Inside the rover's clear camera tube, 64 mm in bore, a small gear motor turns the camera. This part carries the motor. It is dry in there, and 20 a year are needed.

Datum is the motor's axis and front face, with angles from the first post. The motor has a 12 mm boss, 2 mm high, and four M2.5 threads on a 17 mm circle. Three M3 posts from the tube's cap end at the datum face, at radius 26.5 mm and 0, 120 and 240°. Two M3 tie rods leave the other side at the same radius, at ±32°.

The camera's carriage turns 7 mm in front of the motor. A 3 mm pin on it, at radius 16 mm, must be stopped 100° either side of zero, against a clutch that slips at 0.6 N·m. Three 1.2 mm cores pass at 180°, radius 24.5 mm, and seven 0.9 mm cores at −48°, radius 28 to 30 mm.

Everything here is a hole in a flat disc, so I laser-cut it from 3 mm acetal sheet and drill only the four small motor holes. At 62 mm across it slides into the tube with 1 mm to spare all round.

The 7 mm in front of the motor sets the thickness: 3 mm of plate and a 2.5 mm screw head leave 1.5 mm to the turning carriage. The 12.2 mm centre hole locates the motor by its boss.

An arc slot, 3.6 mm wide at radius 16 mm, doubles as the end stop. The carriage's pin runs in it and meets its ends just past 100° each way. At 0.6 N·m it pushes with 38 N, about 4 MPa on the slot's end, which acetal bears. The 147° that stay uncut tie the middle to the rim.

The camera's cores pass a 9 mm hole. The other seven run close to the tube's wall, so they get an open notch in the rim and can be laid in from the side.

The part in FreeCAD (millimetres):

```python
"""Tilt plate. The motor's axis is z and its front face lies at z = 3; the carriage turns below z = 0."""

import math
import FreeCAD as App
import Part
from FreeCAD import Vector

Z = Vector(0, 0, 1)
SIDES = (1, -1)  # signs of the tie rods' angles
SHEET = 3
CLEAR = {2.5: 2.7, 3: 3.4, 4: 4.5, 5: 5.5, 6: 6.6}


def polar(r, angle, z=0):
    return Vector(r * math.cos(math.radians(angle)), r * math.sin(math.radians(angle)), z)


def spaced(count, first=0):
    return [first + k * 360 / count for k in range(count)]


def drilled(holes):
    """What drills take out, right through the sheet."""
    return [Part.makeCylinder(d / 2, SHEET + 2, at - Z) for d, at in holes]


def slot_arc(r, angle, width):
    """An arched slot from -angle to angle, right through the sheet."""
    inner, outer = r - width / 2, r + width / 2
    start, end = polar(r, -angle, -1), polar(r, angle, -1)
    arcs = [
        Part.Arc(polar(outer, -angle, -1), polar(outer, 0, -1), polar(outer, angle, -1)),
        Part.Arc(polar(outer, angle, -1), end + polar(width / 2, angle + 90), polar(inner, angle, -1)),
        Part.Arc(polar(inner, angle, -1), polar(inner, 0, -1), polar(inner, -angle, -1)),
        Part.Arc(polar(inner, -angle, -1), start + polar(width / 2, -angle - 90), polar(outer, -angle, -1)),
    ]
    return Part.Face(Part.Wire([arc.toShape() for arc in arcs])).extrude(Z * (SHEET + 2))


MOTOR_BOSS, MOTOR_CIRCLE = 12, 17
PLATE_D, PLATE_SCREWS = 62, [polar(26.5, a) for a in spaced(3)]
TILT = 100
STOP_R = 16
STOP_PIN = (3, 14)
TILT_HOLES = [(CLEAR[2.5], polar(MOTOR_CIRCLE / 2, a)) for a in spaced(4, 45)]
TIE_RODS = [polar(26.5, s * 32) for s in SIDES]
RIBBON_ANGLE = -48  # where the cores of potentiometer and compass run beside a tie rod
TILT_WAYS = [(9, polar(24.5, 180)), (9, polar(PLATE_D / 2, RIBBON_ANGLE))]

plate = Part.makeCylinder(PLATE_D / 2, SHEET)
plate.rotate(Vector(0, 0, 0), Z, RIBBON_ANGLE)  # the rim's seam falls in the ribbon's notch

holes = [(MOTOR_BOSS + 0.2, Vector(0, 0, 0))]
holes += [(CLEAR[3], at) for at in PLATE_SCREWS + TIE_RODS]
holes += TILT_WAYS + TILT_HOLES
plate = plate.cut(drilled(holes) + [slot_arc(STOP_R, TILT, STOP_PIN[0] + 0.6)])

result = plate
Part.show(result)
```
